Eight a year, four per gripper. Each holds one small air slide that drives a finger toward the gripper's upright axis, 45° downward.

Datum: that axis, x outward, with z = 0 at the underside of the gripper's 12 mm base plate. The plate ends at x = 85, or at x = 110 over one of the four arms, and has holes for two M5 screws at x = 51 and 75, y = 34. The slide's flat side lies at y = 28. It has four M5 threads in an 18 mm square, turned by 45° and centred on x = 166.6, z = -18.4.

The finger moves in the plane y = 0 and meets the shaft at z = -88. The slide pushes with 135 N, so the shaft pushes back outward with 191 N. Nothing may reach below z = -94, the fingers' underside. The gripper hangs on a fast travelling beam, so keep it light.

The slide sits well outside the base plate, so this is a cantilever. It also sees side bending, because the finger works 34 mm beside its middle.

I mill it from 6061-T6, 12 mm thick. From x = 42 it is a bar 20 mm deep. Further out it deepens to 43 mm, to surround the slide's four holes. The bar is the weakest place: 15 N m upright and 6.5 N m sideways give about 33 MPa, low for this alloy. A 20 mm radius eases the step between the two depths.

Two blind M5 threads in the top edge take the plate's screws, with 3.5 mm of metal on each side. The slide is held by four M5 screws through clearance holes, with their heads on the open face. The lowest edge is at z = -43, well above the fingers' underside.

CAD program (build123d, mm):

```python
"""Gripper arm.

The arm's x and y count from the gripper's upright axis, as in the brief, but z counts from the floor: the base plate's underside is at 1603.
The finished solid has its origin in its own middle, which is x = 116, y = 34, z = -21.5 in the brief.
"""

import math
from build123d import *

PITCH = {3: 0.5, 4: 0.7, 5: 0.8, 6: 1, 8: 1.25, 10: 1.5, 12: 1.75}  # ISO 261, coarse
CLEARANCE = {3: 3.4, 4: 4.5, 5: 5.5, 6: 6.6, 8: 9, 10: 11, 12: 13.5}  # ISO 273, medium
COUNTERBORE = {4: 8, 5: 10, 6: 11, 8: 15, 10: 18, 12: 20}  # DIN 974-1
FACING = {"+x": Rot(0, 90, 0), "-x": Rot(0, -90, 0), "+y": Rot(-90, 0, 0), "-y": Rot(90, 0, 0), "+z": Rot(0, 0, 0), "-z": Rot(180, 0, 0)}
BELOW = (Align.CENTER, Align.CENTER, Align.MAX)
SIDES = (-1, 1)


def about(middle, size):
    return middle - size / 2, middle + size / 2


def run(start, size):
    return start, start + size


def spots(way, level, points):
    """Places on the face at level that looks along way; a point is (y, z), (x, z) or (x, y)."""
    k = "xyz".index(way[1])
    return [Pos(*point[:k], level, *point[k:]) * FACING[way] for point in points]


def grid(way, level, us, vs):
    return spots(way, level, [(u, v) for u in us for v in vs])


def square(centre, side):
    return [centre * spot for spot in grid("+z", 0, about(0, side), about(0, side))]


class Zone:
    """The room that a piece takes in the station. The piece's own origin is the middle of it."""

    def __init__(self, xs, ys, zs):
        self.xs, self.ys, self.zs = sorted(xs), sorted(ys), sorted(zs)
        (self.x0, self.x1), (self.y0, self.y1), (self.z0, self.z1) = self.xs, self.ys, self.zs
        self.x, self.y, self.z = sum(xs) / 2, sum(ys) / 2, sum(zs) / 2
        self.size = self.dx, self.dy, self.dz = self.x1 - self.x0, self.y1 - self.y0, self.z1 - self.z0
        self.place = Pos(self.x, self.y, self.z)

    def at(self, x=None, y=None, z=None):
        """The place of a copy whose middle lies elsewhere."""
        return Pos(self.x if x is None else x, self.y if y is None else y, self.z if z is None else z)

    def both(self):
        """The places of the copies left and right of the station's middle."""
        return [self.at(x=side * abs(self.x)) for side in SIDES]

    def plane(self, axis):
        """The piece's mid plane across an axis, dimensioned from the station's datum."""
        plane, origin = {"x": (Plane.YZ, (0, -self.y, -self.z)), "y": (Plane.XZ, (-self.x, 0, -self.z)), "z": (Plane.XY, (-self.x, -self.y, 0))}[axis]
        return Plane(origin, x_dir=plane.x_dir, z_dir=plane.z_dir)


class Screws:
    """A set of cap screws. Their seats lie on the tapped face and look toward the heads; sunk is the counterbore's depth."""

    def __init__(self, d, length, seats, through, sunk=0):
        self.d, self.length, self.seats, self.through, self.sunk = d, length, seats, through, sunk
        self.grip = through - sunk
        self.bite = length - self.grip

    def moved(self, *moves):
        return Screws(self.d, self.length, [move * seat for move in moves for seat in self.seats], self.through, self.sunk)


WORK_Y = -420  # the vertical working line stands at x = 0
PAD_T = 15
SKIM = 0.5  # ground off each welded seat, so that columns stand square and rails lie flat
SEAT_T, FLANGE_T = PAD_T - SKIM, 20 - SKIM
PART_R = 22
GUIDE_H = 30
LONG_RAIL = 1000
COLUMN_X = 380
COLUMN_Y = -60
FOOT = Zone((300, 590), run(-557, 110), (0, 12))
BASE_BEAM = Zone(about(COLUMN_X, 180), (-552, 532), run(FOOT.z1, 80))
BASE_PAD = Zone(about(COLUMN_X, 160), about(COLUMN_Y, 200), run(BASE_BEAM.z1, SEAT_T))
HEAD_BEAM = Zone((210, 470), (-617, 317), (2270, 2450))
HEAD_PAD = Zone(about(COLUMN_X, 150), (-480, 50), run(HEAD_BEAM.z0, -SEAT_T))
COLUMN_FOOT = Zone(about(COLUMN_X, 200), BASE_PAD.ys, run(BASE_PAD.z1, FLANGE_T))
COLUMN_CAP = Zone(about(COLUMN_X, 190), HEAD_PAD.ys, run(HEAD_PAD.z0, -FLANGE_T))
COLUMN = Zone(about(COLUMN_X, 180), about(COLUMN_Y, 100), (COLUMN_FOOT.z1, COLUMN_CAP.z0))
BRACKET_PAD = Zone(about(-COLUMN_X, 150), run(COLUMN.y0, -SEAT_T), (1750, 1935))
BRACKET_FLOOR = Zone((-700, -240), (-475, BRACKET_PAD.y0), run(1718, 12 - SKIM))
BEAM_YS = (-440, -320)
BEAM_PLATE = Zone(run(BRACKET_FLOOR.x1, -LONG_RAIL), about(BEAM_YS[0], 20), (1583, BRACKET_FLOOR.z0 - GUIDE_H))
BEAM_STEP_Z = 1615
GRIPPER_X = -385
FINGER_SLANT = 45
FINGER_RESERVE = 1.5  # the tips meet the workpiece 2 mm before the pistons bottom
GRIPPER_PLATE = Zone(about(GRIPPER_X, 170), (WORK_Y - 85, BEAM_YS[1] + BEAM_PLATE.dy / 2), run(BEAM_STEP_Z, -12))
FINGER = Zone((PART_R - FINGER_RESERVE, 132), about(0, 8), (1509, 1552))
MINI_T = 24
MINI = Pos(156, FINGER.y1 + MINI_T / 2, 1574) * Rot(0, 180 + FINGER_SLANT, 0)  # +z is the way its rods run out
GRIPPER_ARM = Zone((42, 190), run(FINGER.y1 + MINI_T, 12), (1560, GRIPPER_PLATE.z0))
ARM_SCREWS = Screws(5, 16, grid("+z", GRIPPER_ARM.z1, (51, 75), [GRIPPER_ARM.y]), GRIPPER_PLATE.dz, 6)
MINI_SCREWS = Screws(5, 20, square(Pos(0, MINI_T / 2, -15) * FACING["+y"], 18), GRIPPER_ARM.dy).moved(MINI)


def outline(plane, corners, *windows):
    """A sketch of an outline less its windows. A corner is (u, v), or (u, v, radius)."""
    with BuildSketch(plane) as sketch:
        for points in (corners, *windows):
            Polygon(*[point[:2] for point in points], align=None, mode=Mode.ADD if points is corners else Mode.SUBTRACT)
            for u, v, radius in (point for point in points if len(point) == 3):
                fillet(sketch.vertices().sort_by_distance((u, v, 0))[0], radius)
    return sketch.sketch


def plate(zone, axis, corners, *windows):
    """Extrudes an outline through the zone's thickness along axis."""
    extrude(outline(zone.plane(axis), corners, *windows), zone.size["xyz".index(axis)] / 2, both=True)


def rod(d, z0, z1, mode=Mode.ADD):
    with Locations((0, 0, (z0 + z1) / 2)):
        Cylinder(d / 2, abs(z1 - z0), mode=mode)


def on(place, seats):
    """Seats of the station, as the piece that stands at place sees them."""
    return Locations(*[place.inverse() * seat for seat in seats])


def blind_thread(place, seats, d, depth):
    """Tapped holes; the core hole runs on for three pitches."""
    core, end = round(d - PITCH[d] + 0.01, 1), depth + 3 * PITCH[d]
    with on(place, seats):
        Cylinder(d / 2, depth, align=BELOW, mode=Mode.SUBTRACT)
        Cylinder(core / 2, end, align=BELOW, mode=Mode.SUBTRACT)


def tapped(place, *sets):
    for screws in sets:
        blind_thread(place, screws.seats, screws.d, math.ceil(screws.bite + 1.5 * PITCH[screws.d]))


def clearance(place, *sets):
    for screws in sets:
        with on(place, screws.seats):
            rod(CLEARANCE[screws.d], 0, screws.through, Mode.SUBTRACT)
            if screws.sunk:
                rod(COUNTERBORE[screws.d], screws.grip, screws.through, Mode.SUBTRACT)


arm = GRIPPER_ARM
with BuildPart() as piece:
    plate(arm, "y", [(arm.x0, arm.z1), (arm.x0, arm.z1 - 20), (arm.x, arm.z1 - 20, 20), (arm.x + 30, arm.z0, 8), (arm.x1 - 20, arm.z0, 8), (arm.x1, arm.z0 + 20, 8), (arm.x1, arm.z1, 8)])
    clearance(arm.place, MINI_SCREWS)
    tapped(arm.place, ARM_SCREWS)

result = piece.part
```
